When a quadcopter is carried, packed or tipped over, the end of each arm gets knocked, and this bumper should take the blow before the motor does. The arm ends in a round cup, 48 mm across at its widest, which is at z = 34, with its underside at z = 25, a 9 mm round between the two, and its rim at z = 43.5 (u outward from the motor axis, z from the arm's hinge line); a notch 3 mm high and 20.6 wide runs outward under the cup from u = 13.2, with an M3 insert facing down at u = 18. The motor is 46 mm across from z = 49 up, propeller blades turn above z = 77, the bumper may reach out to u = 50, one tip may have to bear the aircraft's 32 N, and 4,000 are made a year.

A bumper has to give and come back, so it is TPU, moulded in one piece.

A 3 mm tab fills the notch under the cup, where one screw holds it. The tab narrows inward and stays clear of the notch's sides, but the notch's flat inner end, 0.3 mm away, stops it from turning after about 2 degrees, so a second screw isn't needed. Outward of the tab the body seats on the cup's own round, so an inward blow goes mainly into the cup. It lands at z = 49, 5.5 mm above the rim, and so also pries at the tab, 17 mm below the rim: at 32 N, 32 x 5.5 / 17 = 10 N pulls on the screw, which is little for an M3.

From there a horn rises to z = 59 and reaches about 39 mm from the axis, 16 beyond the motor. Its inner face leans away from the motor, which leaves it space to bend. The top stays 18 mm below the propeller. In plan it narrows from 20 mm at the cup to 12 at the tip, and its outer edges are rounded. The sides have half a degree of draft.

The part in CadQuery (millimetres):

```python
"""Tip guard. Soft, and seated on the cup's own round."""

import cadquery as cq

FIT = 0.3
RIB_DRAFT = 0.5
M3_CLEAR = 3.4
BAR = 22  # height and width of the arm at its hinge end
RISE, UPPER_H = 36, 17  # how far the arm's underside climbs from there to the cup; height of the arm at the cup
UPPER_LOW = RISE - BAR / 2
UPPER_TOP = UPPER_LOW + UPPER_H
BEVEL = (8, 4)
CUP_D = 48
CUP_TOP = 43.5
TIP_SIDE = [(13.5, UPPER_LOW), (22, UPPER_LOW, 6), (29, 38, 12), (39, 48, 2), (38.5, 55, 4), (35, 60, 1), (29.8, 48.8, 10), (24, 43), (13.5, 43)]  # u, z, radius
TIP_PLAN, TIP_R = [(13, 8), (21, 10), (40, 6)], 0.8  # u, half width
TIP_TAB, TIP_SCREW_U = 3, 18


def rounded(corners):
    """A polygon; a third number rounds that corner."""
    points = [c[:2] for c in corners]
    outline = cq.Sketch().polygon(points + points[:1])
    for x, y, radius in (c for c in corners if len(c) == 3):
        outline = outline.reset().vertices(cq.selectors.NearestToPointSelector((x, y, 0))).fillet(radius)
    return outline.reset()


CREASE_HIGH = UPPER_TOP - BEVEL[0]

plan = (
    cq.Workplane("XY", origin=(0, 0, UPPER_LOW))
    .polyline(TIP_PLAN + [(u, -v) for u, v in reversed(TIP_PLAN)])
    .close()
    .extrude(62 - UPPER_LOW, taper=RIB_DRAFT)
)

cup = (
    cq.Workplane("XZ")
    .polyline([(0, UPPER_LOW + TIP_TAB), (CUP_D / 2 - 2, UPPER_LOW + TIP_TAB), (CUP_D / 2 + FIT / 2, CREASE_HIGH - 1.5), (CUP_D / 2 + FIT, 62), (0, 62)])
    .close()
    .revolve(360, (0, 0), (0, 1))
)

screw = (
    cq.Workplane("XY", origin=(TIP_SCREW_U, 0, UPPER_LOW))
    .circle(M3_CLEAR / 2)
    .extrude(CUP_TOP - UPPER_LOW)
)

guard = (
    cq.Workplane("XZ")
    .placeSketch(rounded(TIP_SIDE))
    .extrude(BAR, both=True)
    .intersect(plan, clean=True)
    .edges()
    .filter(lambda e: abs(e.Center().y) > 5 and e.Center().x > CUP_D / 2 + 1)
    .fillet(TIP_R)
    .cut(cup)
    .cut(screw)
)

result = guard
```
